To close a digit of a prosthetic hand, a spool winds in about 29 mm of 0.6 mm braided cord, in one layer; five per hand make 100 a year. Positions run along the axis from the motor gearbox's face. A bronze plate at 4.7 to 5.7 mm drives the spool by two opposite dogs, 2.8 mm wide and 12 mm across their tips. The 10 mm clutch round that plate ends at 9.8 mm and the motor's shaft inside it at 10 mm, and the spool must reach past both. A bronze bearing block with a 5.6 mm bore stands from 11.4 to 17.4 mm, and the cord leaves through its side at 14.4 mm. The overload torque is 0.22 N m, and the cord's pull should not fall below 40 N at 0.1 N m. The speed is about 100 rpm, and the cord's end needs an anchor that can be retied.

The pull sets the drum: at 3.5 mm diameter the cord lies at 2.05 mm radius, so 0.1 N m gives 49 N before friction, and the overload 107 N. The stroke takes 29 / 12.9 = 2.2 turns, and a 3 mm long drum has room for them side by side.

The spool is turned from stainless 303, which runs well in bronze. A 12.4 mm cup, 10.4 mm inside, reaches back over the clutch, and a 3 mm slot across its rim takes the dogs. Two journals of 5.56 mm stand on both sides of the drum, so the pull passes straight into the bearing. They also act as flanges: the bore leaves 1.05 mm over the drum, too little for a second layer of cord.

The cord enters by a 1 mm hole in the drum, and its knot sits in a 2 mm pocket, 3.1 mm deep, open at the end for retying. The hollow drum bends under 107 N at about 118 / 3.76 = 31 MPa, and the overload torque twists it at 220 / 7.52 = 29 MPa. Together they give principal stresses of 49 and -18 MPa, so up to 3 x 49 + 18 = 165 MPa at the edge of the cord's hole; stainless 303 yields at 190 MPa or more.

The braid bends over that hole's edges under load, inside and out, and sharp ones would cut it. Both are rounded to 0.2 mm, and polished with an abrasive cord drawn through the hole. The hole's middle stands at 15.1 mm, so the outer rounding ends at 15.8 mm, 0.1 mm before the journal. The inner one reaches back to 14.4 mm, 0.1 mm short of the pocket's floor.

The part in CadQuery (millimetres):

```python
"""Spool. A slotted cup over the clutch, then the drum between two journals. The tendon goes in through the drum, and its knot lies sunk in the end."""

import cadquery as cq

LEAD_IN = 0.3
CLUTCH_HUB = (0.9, 4.7)
CLUTCH_PLATE_T = 1
DOG_W = 3
DOG_PLAY = 0.2
SPOOL_D, CUP_D, CUP, CUP_FLOOR, JOURNAL_D, JOURNAL_PLAY, DRUM_D, DRUM, SPOOL_END = 12.4, 10.4, (4.2, 10.3), 1, 5.6, 0.04, 3.5, (12.9, 15.9), 17.4
TENDON_HOLE, KNOT_POCKET = (1, 15.1), (2, 3.1)  # diameter and z; diameter and depth
TENDON_ROUND = 0.2  # on both edges of the tendon's hole, which are then polished
CUP_END = CUP[1] + CUP_FLOOR
DOG_END = CLUTCH_HUB[1] + CLUTCH_PLATE_T

r, cup, journal, drum, c = SPOOL_D / 2, CUP_D / 2, (JOURNAL_D - JOURNAL_PLAY) / 2, DRUM_D / 2, LEAD_IN
pocket, floor = KNOT_POCKET[0] / 2, SPOOL_END - KNOT_POCKET[1]
spool = (
    cq.Workplane("XZ")
    .polyline([
        (0, CUP[1]), (cup, CUP[1]), (cup, CUP[0]), (r, CUP[0]), (r, CUP_END), (journal, CUP_END),
        (journal, DRUM[0]), (drum, DRUM[0]), (drum, DRUM[1]), (journal, DRUM[1]),
        (journal, SPOOL_END - c), (journal - c, SPOOL_END), (pocket, SPOOL_END), (pocket, floor), (0, floor - 0.36 * pocket),
    ])
    .close()
    .revolve(360, (0, 0, 0), (0, 1, 0))
)

slot = cq.Workplane("XY", origin=(0, 0, CUP[0])).box(
    DOG_W, 2 * SPOOL_D, DOG_END + DOG_PLAY - CUP[0], centered=(True, True, False)
)
spool = spool.cut(slot)

d, z = TENDON_HOLE
hole = cq.Workplane("YZ", origin=(0, 0, z)).circle(d / 2).extrude(-SPOOL_D)  # on the side away from the revolve's seam, which would split its edges
spool = (
    spool.cut(hole)
    .edges(cq.selectors.BoxSelector((-drum - d / 2, -d, z - d), (-pocket / 2, d, z + d)))
    .filter(lambda e: e.geomType() != "LINE")
    .fillet(TENDON_ROUND)
)

result = spool
```
